Two rods limit the stroke of a press welder. Each stands on the moving plate and rises through the fixed head plate, where a threaded collar on it lands.

- Datum: the moving plate's top face. The plate is 19 mm thick, with a 16.5 mm hole, and has room below for an M16 nut 14.8 mm high.
- Head plate: a 25 mm hole. Its top face is 108 mm above the datum when the press is raised.
- On the rod run a stop collar 20 mm high and a lock collar 12 mm high, both M20 x 1.5. The lock collar needs 2 mm to back off.
- The press must stop anywhere from 70 to 130 mm of travel. The collars must not run past that range or come off.
- Load: 5.6 kN, of which 4.7 kN come from the cylinder and 0.9 kN from the weight of the moving parts with a 20 kg die. It may all fall on one rod if the collars are set unevenly.
- Indoor workshop. 400 rods a year, two per machine.

When a collar lands, the plate pulls the rod down, so this is a tension part. It is turned from 22 mm bright C45 bar and zinc plated. The body keeps the bar's diameter and has 1.5 mm of air all round in the head plate.

The range fixes the lengths. A shoulder at 108 + 70 = 178 mm stops the collar at its lowest setting. At the highest, the collar's underside is at 238 mm; adding 20 and 12 mm ends the thread at 270 mm. A groove there takes a clip that keeps both collars on. The thread has no 2 mm more for the lock collar to back off, as the stop collar could follow it there, and the press would then travel 132 mm, 2 mm past its range. In the last 2 mm of the range the collars are instead parted by turning the stop collar down 2 mm. The undercut at the thread's lower end lets the collar reach its shoulder.

The M16 stud is 37 mm long: 19 mm of plate, 14.8 mm of nut and 3 mm to spare. Its 13 mm relief is the weakest loaded section. With the whole force on one rod it sees 5600 / (π x 6.5²) = 42 N/mm², far below what C45 bears.

CAD program (CadQuery, mm):

```python
"""Stop rod. Its shoulder seats on the ram plate at z = 0; the two collars run on the fine thread, between a second shoulder and a clip."""

import cadquery as cq

HEAD_Z = 1400
HEAD_T = 15
STROKE = 130
RAM_PLATE = (490, 340, 19)
RAM_PLATE_Z = 1288
RAM_Z = RAM_PLATE_Z + RAM_PLATE[2]
STOP_ROD_D = 22
STOP_SCREW_D = 20
STOP_STUD = (16, 37)
STOP_RELIEF = (13, 4)
STOP_UNDERCUT = (17.6, 4)
STOP_NECK = (16, 6)
COLLAR_H = 20
LOCK_H = 12
COLLAR_TRAVEL = 60
STOP_CLIP = (12, 23, 1.3)
COLLAR_Z = HEAD_Z + HEAD_T + STROKE
STOP_SHOULDER = COLLAR_Z - COLLAR_TRAVEL - RAM_Z
STOP_THREAD = (STOP_SHOULDER + STOP_UNDERCUT[1], COLLAR_Z + COLLAR_H + LOCK_H - RAM_Z)  # with room above the lock collar, the stop collar could pass its range

r, screw, stud, relief, undercut, neck, groove = (d / 2 for d in (STOP_ROD_D, STOP_SCREW_D, STOP_STUD[0], STOP_RELIEF[0], STOP_UNDERCUT[0], STOP_NECK[0], STOP_CLIP[0]))
low, end, top = -STOP_STUD[1], STOP_THREAD[1], STOP_THREAD[1] + STOP_NECK[1]

result = (
    cq.Workplane("XZ")
    .polyline([
        (0, low), (stud - 1.5, low), (stud, low + 1.5), (stud, -STOP_RELIEF[1]), (relief, -STOP_RELIEF[1]), (relief, 0), (r, 0),
        (r, STOP_SHOULDER), (undercut, STOP_SHOULDER), (undercut, STOP_THREAD[0]), (screw, STOP_THREAD[0]),
        (screw, end - 1), (screw - 1, end),
        (groove, end), (groove, end + STOP_CLIP[2] + 0.05), (neck, end + STOP_CLIP[2] + 0.05),  # DIN 6799 groove
        (neck, top - 0.5), (neck - 0.5, top), (0, top),
    ])
    .close()
    .revolve(360, (0, 0, 0), (0, 1, 0))
)
```
